A 22 mm shaft spins at up to 3,300 rpm through a robot's elbow, where loose wires pass close by. Keep the wires off it.

Datum: the point on the shaft's axis directly above the middle of a servo motor that lies crosswise under it.

- The housing has a round passage of 27.6 mm on the shaft's axis. It ends 38 mm behind the datum, at a spring washer of 25.4 mm bore that goes in after the shaft, and 44.5 mm ahead of it, at a shoulder of 25 mm bore.
- Between 32.5 mm behind and 40.5 mm ahead, the passage is open to the wires.
- The motor is 60 mm long along the shaft. Its top lies 12 mm below the shaft's axis and is flat over the middle 48 mm; its corners are fluted, at least 6 mm deep.
- The guard goes in from the rear before the shaft and the motor, and must neither turn nor rattle out.
- Only the wires' weight bears on it. 1,500 a year.

A plain tube does this: 27 mm outside, 1 mm wall, 81.5 mm long, sawn from 6061-T6. Its 25 mm bore leaves 1.5 mm round the shaft. Each end sits in a closed stretch of the housing's passage, with 0.5 mm of play at each end.

The motor is in the way. Its top is 12 mm from the axis, and the tube's radius is 13.5 mm. One milled notch, 50 mm long and cut to 11.5 mm from the axis, clears the motor by 0.5 mm. It opens the tube's wall by about 10 mm. The motor's flat top lies right at that gap and closes it to wires, except for about 1 mm at each end, where thin ones must still be tied clear. The same flat stops the tube from turning, so no screw or adhesive is needed.

The notch is only 2 mm longer than the motor's flat. One over the whole motor, 62 mm long, would leave 7 mm open at each end, and a wire that slips in there touches the running shaft. Instead, the tube hangs 1.5 mm into the motor's flutes, which are 6 mm deep and let the motor slide in past it. The play at the tube's ends shifts the notch by up to 0.5 mm, so it always clears the flat's ends by 0.5 mm, and neither gap grows beyond 1.5 mm.

CAD program (build123d, mm):

```python
"""Shaft guard. The origin is the brief's datum; z points ahead along the shaft, and -y down to the motor."""

import math
from typing import NamedTuple
from build123d import *

ELBOW_STEP = 42
DRAFT = 1.5  # degrees, on die-formed faces
LEAD_IN = 0.5
PITCH = {3: 0.5, 4: 0.7, 5: 0.8, 6: 1, 8: 1.25, 10: 1.5, 12: 1, 16: 1.5}  # M12 and M16 fine, for unions and sockets


def level(axis, height):
    """The sketch plane square to an axis."""
    return {"X": Plane.YZ.offset(height), "Y": Plane.XZ.offset(-height), "Z": Plane.XY.offset(height)}[axis[-1]]


def point(axis, height, uv=(0, 0)):
    return level(axis, height).from_local_coords((uv[0], uv[1], 0))


def sense(way):
    return -1 if way[0] == "-" else 1


def heading(way):
    return point(way, sense(way))


def seat(way, height, uv=(0, 0), turn=0):
    """A place on a face that looks that way. Its x is the sketch's u, turned toward v."""
    across = point(way, 0, (math.cos(math.radians(turn)), math.sin(math.radians(turn))))
    return Plane(origin=point(way, height, uv), x_dir=across, z_dir=heading(way)).location


def polar(d, angles, at=(0, 0)):
    return [(at[0] + d / 2 * math.cos(math.radians(a)), at[1] + d / 2 * math.sin(math.radians(a))) for a in angles]


def bolt_circle(d, count, start=0, at=(0, 0)):
    return polar(d, [start + 360 * k / count for k in range(count)], at)


def oblong(u0, u1, v0, v1, r=0):
    return [(u1 - r, v0 + r, r), (u1 - r, v1 - r, r), (u0 + r, v1 - r, r), (u0 + r, v0 + r, r)]


def inset(chain, by):
    return [(u, v, r - by) for u, v, r in chain]


def tangents(chain):
    """For each circle of a chain: where the outline meets it, the middle of its arc, and where the outline leaves it."""
    normals = [math.atan2(b[1] - a[1], b[0] - a[0]) - math.acos((a[2] - b[2]) / math.dist(a[:2], b[:2])) for a, b in zip(chain, chain[1:] + chain[:1])]
    arcs = []
    for (u, v, r), before, after in zip(chain, normals[-1:] + normals, normals):
        turn = (after - before) % math.tau - (math.tau if r < 0 else 0)
        arcs.append([(u + r * math.cos(before + f * turn), v + r * math.sin(before + f * turn)) for f in (0, 0.5, 1)])
    return arcs


def outline(chain, axis="Z", height=0):
    """The face that a chain of circles encloses."""
    with BuildSketch(level(axis, height)) as sketch:
        if len(chain) == 1:
            with Locations(chain[0][:2]):
                Circle(chain[0][2])
        else:
            arcs = tangents(chain)
            with BuildLine():
                for circle, arc, following in zip(chain, arcs, arcs[1:] + arcs):
                    if circle[2]:
                        ThreePointArc(*arc)
                    Line(arc[2], following[0])
            make_face()
    return sketch.sketch.face()


def pad(chain, axis, start, end, mode=Mode.ADD):
    """Extrudes an outline between two heights along an axis."""
    return extrude(outline(chain, axis, start), end - start, dir=heading(axis[-1]), mode=mode)


def drafted(chain, axis, start, end, angle=DRAFT, mode=Mode.ADD):
    """Like pad, narrowing from start to end."""
    less = abs(end - start) * math.tan(math.radians(angle))
    if len(chain) == 1:
        way = ("+" if end > start else "-") + axis[-1]
        return add(Solid.make_cone(chain[0][2], chain[0][2] - less, abs(end - start), Plane(seat(way, start, chain[0]))), mode=mode)
    return loft([outline(chain, axis, start), outline(inset(chain, less), axis, end)], ruled=True, mode=mode)


def chamfered(profile):
    """The corners of a half section that is given as (diameter, z), or (diameter, z, chamfer)."""
    points = []
    for before, here, after in zip(profile[-1:] + profile, profile, profile[1:] + profile):
        a, p, b = (Vector(q[0] / 2, q[1]) for q in (before, here, after))
        points += [p + (a - p).normalized() * here[2], p + (b - p).normalized() * here[2]] if len(here) > 2 else [p]
    return [(2 * p.X, p.Y) for p in points]


def turned(profile):
    """A body of revolution about z."""
    with BuildPart() as body:
        with BuildSketch(Plane.XZ):
            Polygon(*[(d / 2, z) for d, z in chamfered(profile)], align=None)
        revolve(axis=Axis.Z)
    return body.part


def ring(inner, outer, z0, z1):
    return turned([(inner, z0), (outer, z0), (outer, z1), (inner, z1)])


class Cut(NamedTuple):
    """A machined feature, cut from the side `way` between two heights. size: an outline (face, pocket), a diameter (seat, drill, sink, ream, tap),
    the two diameters of a spigot's shoulder, a groove's circle, width and end angles, or the width of a slot between two spots. place: for features on a slant."""
    kind: str
    way: str
    top: float
    floor: float
    size: object
    spots: list = [(0, 0)]
    place: Location = Location()

    @property
    def depth(self):
        return abs(self.top - self.floor)

    def solids(self):
        d, z = self.size, -self.depth
        with BuildPart() as tool:
            if self.kind in ("face", "pocket"):
                pad(d, self.way, self.floor, self.top)
            elif self.kind == "groove":
                with BuildSketch(level(self.way, self.top)):
                    with BuildLine(mode=Mode.PRIVATE) as path:
                        CenterArc(self.spots[0], d[0] / 2, d[2], d[3] - d[2])
                    SlotArc(path.edge(), d[1])
                extrude(amount=z, dir=heading(self.way))
            elif self.kind == "slot":
                ends = [(*uv, d / 2) for uv in self.spots]
                pad(ends, self.way, self.floor, self.top)
                drafted(inset(ends, -LEAD_IN), self.way, self.top, self.top - sense(self.way) * LEAD_IN, 45)
            elif self.kind == "spigot":
                add(turned([(d[0] - 2 * LEAD_IN, 0), (d[0], -LEAD_IN), (d[0], z), (d[1], z), (d[1], 0)]))
            else:
                mouth = [(d + 2 * LEAD_IN, 0), (d, -LEAD_IN)] if self.kind in ("seat", "ream") else [(d, 0)]
                (drill, under), lip = self.pilot(), 20 if self.place == Location() else 31  # the mill's drills have 140 degree points, the jig's 118
                bottom = [(0, z)] if self.kind in ("seat", "sink") else [(drill, z), (drill, z - under)] * bool(under) + [(0, z - under - drill / 2 * math.tan(math.radians(lip)))]
                add(turned([(0, 0), *mouth, (d, z), *bottom]))
        if self.kind in ("face", "pocket", "groove", "slot"):
            return [self.place * tool.part]
        return [self.place * seat(self.way, self.top, uv) * tool.part for uv in self.spots]

    def pilot(self):
        """The stock drill, and how far it goes past the floor. A reamer takes up to 0.2."""
        if self.kind == "tap":
            return round(self.size - PITCH[self.size], 1), 2 * PITCH[self.size]
        return (math.ceil(20 * self.size - 4) / 20, 1) if self.kind == "ream" else (self.size, 0)


def machine(cuts):
    for kinds in (("face",), ("pocket", "spigot", "groove", "slot"), ("seat", "sink"), ("drill", "ream", "tap")):
        if tools := [solid for cut in cuts if cut.kind in kinds for solid in cut.solids()]:
            add(tools, mode=Mode.SUBTRACT, clean=False)


class Motor(NamedTuple):
    """An AC servo motor with brake and absolute encoder. Its face lies on z = 0, the shaft points up, the sockets lie toward +x."""
    watts: int
    side: int
    corner: int
    flange: int
    stator: int
    brake: tuple
    encoder: tuple
    pilot: int
    pcd: int
    m: int
    shaft: tuple  # diameter, length, key (0: a flat)
    grams: int
    terminals: tuple = ()  # z of the terminal block's closed end, and of its sockets' mouths; none: flying leads
    end_screw: tuple = ()  # thread in the shaft's end, and the length of its screw

    @property
    def holes(self):
        return bolt_circle(self.pcd, 4, 45)

    @property
    def sockets(self):
        """The socket of phases and earth, and that of encoder and brake: plug, middle of the mouth, and its sizes."""
        z = self.terminals[1]
        return ("Nano-Fit 2x2", (self.side / 2 + 3.5, -6.2, z), (6.7, 6.2, 6)), ("JST GH 8", (self.side / 2 + 3.5, 3.8, z), (4.4, 11.4, 3))


MOTOR_400 = Motor(400, 60, 78, 6, 52, (50, 26), (40, 18), 50, 70, 4, (14, 22, 5), 1500, (-6, -16), (5, 12))
INPUT_SEAL = (22, 28, 4)  # shaft, bore and width of the seal behind the front shaft bearing
WAVE_ROOM = 1
WEB = (-46, -36)
INPUT_4 = 60
SHAFT_BEARING = (20, 32, 7)
SHAFT_SHOULDERS = (WEB[0] + SHAFT_BEARING[2], INPUT_4 - 1 - SHAFT_BEARING[2])
INPUT_SEAL_X = SHAFT_SHOULDERS[1] - INPUT_SEAL[2] - 0.5
SHAFT_GUARD = (27, 1, SHAFT_SHOULDERS[0] + WAVE_ROOM + 0.5, INPUT_SEAL_X - 3.5)
MOTOR_FLAT = 48  # the middle of the motor's top, between its fluted corners
SHAFT_GUARD_CUTS = [Cut("face", "-Y", -14, MOTOR_400.side / 2 + 0.5 - ELBOW_STEP, oblong(-16, 16, -MOTOR_FLAT / 2 - 1, MOTOR_FLAT / 2 + 1))]  # the notch lies over the motor's flat, which shuts it and keeps the guard from turning


def tube(d, wall, start, end):
    return ring(d - 2 * wall, d, start, end)


with BuildPart() as guard:
    add(tube(*SHAFT_GUARD))
    machine(SHAFT_GUARD_CUTS)

result = guard.part
```
